A mobile robot's motor driver has to hang on the side of the frame, where it can be reached once the outer panel is off. Design what holds it.

Datum: midway between the two frame rails, on their outer faces.
- Rails: horizontal 30 x 30 tubes, centrelines 149 apart. Each has two M5 rivet nuts, 120 apart.
- Frame uprights begin 175 either side of the middle.
- Driver: 520 g, flange 120 along the rails x 114 high, four 4.5 holes on 90 x 102. It has no fan and gives off heat through its base.
- The outer panel's inner face is 53 from the rails; the driver stands 34 high.
- The driver must come off with a key from outside, with no loose nuts behind.
- The robot vibrates on rough concrete.

120 a year.

A flat plate across both rails is enough for half a kilogram. I use 3 mm aluminium 5052, which spreads the driver's heat over a larger face and on into the rails. With the 34 mm driver it fills 37 of the 53 mm to the panel.

It measures 160 x 172 mm with 8 mm corners. The height laps each rail by 26.5 mm and leaves 11.5 mm from each M5 hole's centre to the edge. The four 5.5 mm holes sit on 120 x 149 to meet the rivet nuts.

The driver's four points, on 90 x 102, get M4 clinch nuts pressed in from behind, so nobody has to reach in with a spanner. They fall in the open space between the rails, 8.5 mm from the rails' edges to their centres, and nothing fouls. The outline and all holes are laser cut; the clinch holes are then drilled to 5.4 mm, because a pressed nut needs a truer hole than the laser leaves.

The model, in CadQuery:

```python
"""Driver plate."""

import cadquery as cq

SIDES = (1, -1)  # each way from the middle
CLEAR = {3: 3.4, 4: 4.5, 5: 5.5, 6: 6.6, 8: 9, 10: 11, 12: 13.5}  # ISO 273 clearance holes
CLINCH_HOLE = 5.4
SHOULDER_Z = 410
TUBE = 30
BASE_Z = 226
DECK_Z = SHOULDER_Z + 1
DECK_T = 6
TOP_Z = DECK_Z - DECK_T - TUBE  # underside of the top rails
DRIVER_PLATE = (160, 172, 3)
DRIVER_PITCH = 120
DRIVER = dict(size=(120, 88, 34), holes=[(x, y) for x in (-45, 45) for y in (-51, 51)], rows=(-30, -10, 10, 30))


def grid(pitches):
    return [(sx * pitches[0] / 2, sy * pitches[1] / 2) for sx in SIDES for sy in SIDES]


def flat_plate(size, corner, *holes):
    """A plate on z = 0 about its middle. holes: (diameter, places)."""
    plate = cq.Workplane("XY").box(*size, centered=(True, True, False)).edges("|Z").fillet(corner)
    for d, places in holes:
        plate = plate.faces(">Z").workplane(origin=(0, 0, 0)).pushPoints(places).hole(d)
    return plate


result = flat_plate(DRIVER_PLATE, 8, (CLEAR[5], grid((DRIVER_PITCH, TOP_Z - BASE_Z))), (CLINCH_HOLE, DRIVER["holes"]))
```
